Large equipment in a rack plugs into a C19 outlet to IEC 60320, whose insulating body is wanted here, 80,000 a year for indoor strips. The steel panel has a 30 × 37.4 mm window with corners of 4.7 mm radius, and M3 threads 23.25 mm above and below its centre; a plug pulls with up to 60 N. From that centre, blades of 2 × 6 mm enter at 4 mm left and 6.5 mm up and down, and the earth at 4 mm right; each meets a 16 A, 230 V contact that is loaded from behind and stands 20 mm behind the panel's front, 4.4 mm wide, with leaves 6.5 mm long and 16.4 mm high, a stiff foot 7.5 mm high reaching 5.1 mm to one side of the blade's middle and a tail reaching 6 mm to the other. A 3 mm plate shuts the rear and needs holding.

With threads offered in the panel I screw this body down: two M3 screws share the 60 N, 30 N each, and leave no play under a heavy plug. Their heads sink flush into a 33 × 54 mm flange, 2 mm thick.

The body is injection moulded in flame-retardant PA6-GF30, drafted by 0.5°. The standard gives the 20 × 28 mm boss and the moat round it, 20 mm deep; the outer cup of 29.6 × 37 mm clears the window by 0.2 mm a side.

Behind each blade slot is a chamber 5.1 mm wide. Its lower part lengthens into a pocket 7.6 mm high for foot and tail, and the pocket's roof takes the pull of a blade. Further cores hollow out the thick places, so the boss cools evenly.

Two hooks, 6 mm wide with 0.7 mm barbs, snap over the plate with 0.2 mm to spare.

The model, in CadQuery:

```python
"""C19 outlet, lying on its back: from the window's centre at the panel's front, y runs up the panel and z out of it."""

import cadquery as cq
from math import radians, tan

M3_CLEAR = 3.4
SINK_D = 5.5
DRAFT = 0.5
FACE, FLOOR, SEAT, CEILING = 2, -18, -20, -1.2  # levels in an outlet; the moats are 20 deep, as IEC 60320 asks for C19
C19_FLANGE = (33, 54, 8)
C19_SCREW = 46.5 / 2  # from the window's centre to each thread in the panel
C19_BOSS = (20, 28, 2.5)  # IEC 60320 C19
C19_MOAT, C19_CUP = (26.6, 35, 3.5), (29.6, 37, 4.5)
C19_BLADE, C19_PINS = 6, ((-4, -6.5, 0), (4, 0, 0), (-4, 6.5, 180))
BLADE_T = 2
C19_CORES = ((-4, -7, 3, 11), (-4, 7, 3, 11), (4, -0.5, 3, 11), (4.4, 9.6, 7.6, 5.4), (4.4, -10, 7.6, 4.6))
BACK_T = 3
HOOK, HOOK_SLIT, HOOK_ROOT, HOOK_BARB = 6, 1.4, -10, 0.7  # two to an outlet, which hold its back
HOOK_PLAY = 0.2  # behind the back, so that the square barbs always drop in
HOOK_CATCH, HOOK_TIP = SEAT - BACK_T - HOOK_PLAY, SEAT - BACK_T - 2.5
STRIP = 0.61
STRIP_R = 1.22
C19 = (6.5, 7.5, 6, 5.1)  # leaf, fold, reach and room; leaf and room are widths, the last that of the chamber


def drafted(outline, start, end):
    """A moulded prism that narrows from z = start to z = end."""
    plane = "XY" if end > start else "back"
    return (
        cq.Workplane(plane, origin=(0, 0, start))
        .placeSketch(outline)
        .extrude(abs(end - start), taper=DRAFT)
    )


def rounded(width, height, radius=0):
    outline = cq.Sketch().rect(width, height)
    if radius:
        outline = outline.vertices().fillet(radius)
    return outline


def chambers(pins, contact, cores):
    """The hollows behind a boss: one for each contact, with a pocket whose roof stops web and tail, and cores that keep the walls even."""
    leaf, fold, reach, room = contact
    web = leaf / 2 + STRIP_R + STRIP
    rooms = cq.Sketch().push([(x, y) for x, y, _ in pins]).rect(room, leaf + 0.7)
    for x, y, width, height in cores:
        rooms = rooms.push([(x, y)]).rect(width, height)
    hollows = drafted(rooms.reset().clean(), SEAT, CEILING)
    pocket = drafted(rounded(room, web + reach + 0.7), SEAT, SEAT + fold + 0.1).translate((0, (web - reach) / 2, 0))
    for x, y, turn in pins:
        hollows = hollows.union(pocket.rotate((0, 0, 0), (0, 0, 1), turn).translate((x, y, 0)))
    return hollows


def blade_slots(pins, blade):
    """The openings in a boss's face, each with a lead-in."""
    width, height = BLADE_T + 0.3, blade + 0.4
    lead = (FACE - CEILING) * tan(radians(5))
    slot = (
        cq.Workplane("XY", origin=(0, 0, CEILING))
        .rect(width, height)
        .workplane(offset=FACE - CEILING)
        .rect(width + 2 * lead, height + 2 * lead)
        .loft(ruled=True)
        .val()
    )
    return cq.Workplane("XY").pushPoints([(x, y) for x, y, _ in pins]).eachpoint(lambda place: slot.moved(place))


def hook_face(moat, z):
    """How far a moat's side, and the hook that carries it on, lies from the middle at that level."""
    return moat[0] / 2 - (FACE - z) * tan(radians(DRAFT))


def hooks(body, cup, moat, places):
    """At each place, both sides of a cup run on as hooks: a slit each side frees them, and a window in the floor lets the mould form their barbs."""
    outer = lambda z: (cup[0] / 2 + z * tan(radians(DRAFT)), z)
    inner = lambda z, step=0: (hook_face(moat, z) - step, z)
    arm = [outer(SEAT), outer(HOOK_TIP), inner(HOOK_TIP, -0.4), inner(HOOK_CATCH - 0.5, HOOK_BARB), inner(HOOK_CATCH, HOOK_BARB), inner(HOOK_CATCH), inner(SEAT)]
    window = [inner(SEAT), inner(SEAT, 2 * HOOK_BARB), inner(FLOOR, 2 * HOOK_BARB), inner(FLOOR)]
    slits = drafted(cq.Sketch().rarray(moat[0], HOOK + HOOK_SLIT, 2, 2).rect(4, HOOK_SLIT), HOOK_TIP, HOOK_ROOT)

    def pair(outline, y):
        return (
            cq.Workplane("XZ", origin=(0, y, 0))
            .polyline(outline)
            .close()
            .extrude((HOOK + HOOK_SLIT) / 2, both=True)
            .mirror("YZ", union=True)
        )

    for x, y in places:
        body = body.union(pair(arm, y)).cut(pair(window, y)).cut(slits.translate((x, y, 0)))
    return body


body = (
    drafted(rounded(*C19_FLANGE), 0, FACE)
    .union(drafted(rounded(*C19_CUP), 0, SEAT))
    .cut(drafted(rounded(*C19_MOAT), FACE, FLOOR))
    .union(drafted(rounded(*C19_BOSS), FLOOR, FACE))
    .cut(chambers(C19_PINS, C19, C19_CORES))
    .cut(blade_slots(C19_PINS, C19_BLADE))
    .faces(">Z")
    .workplane(origin=(0, 0, FACE))
    .pushPoints([(0, -C19_SCREW), (0, C19_SCREW)])
    .cskHole(M3_CLEAR, SINK_D, 90, FACE)
)

result = hooks(body, C19_CUP, C19_MOAT, [(0, 0)])
```
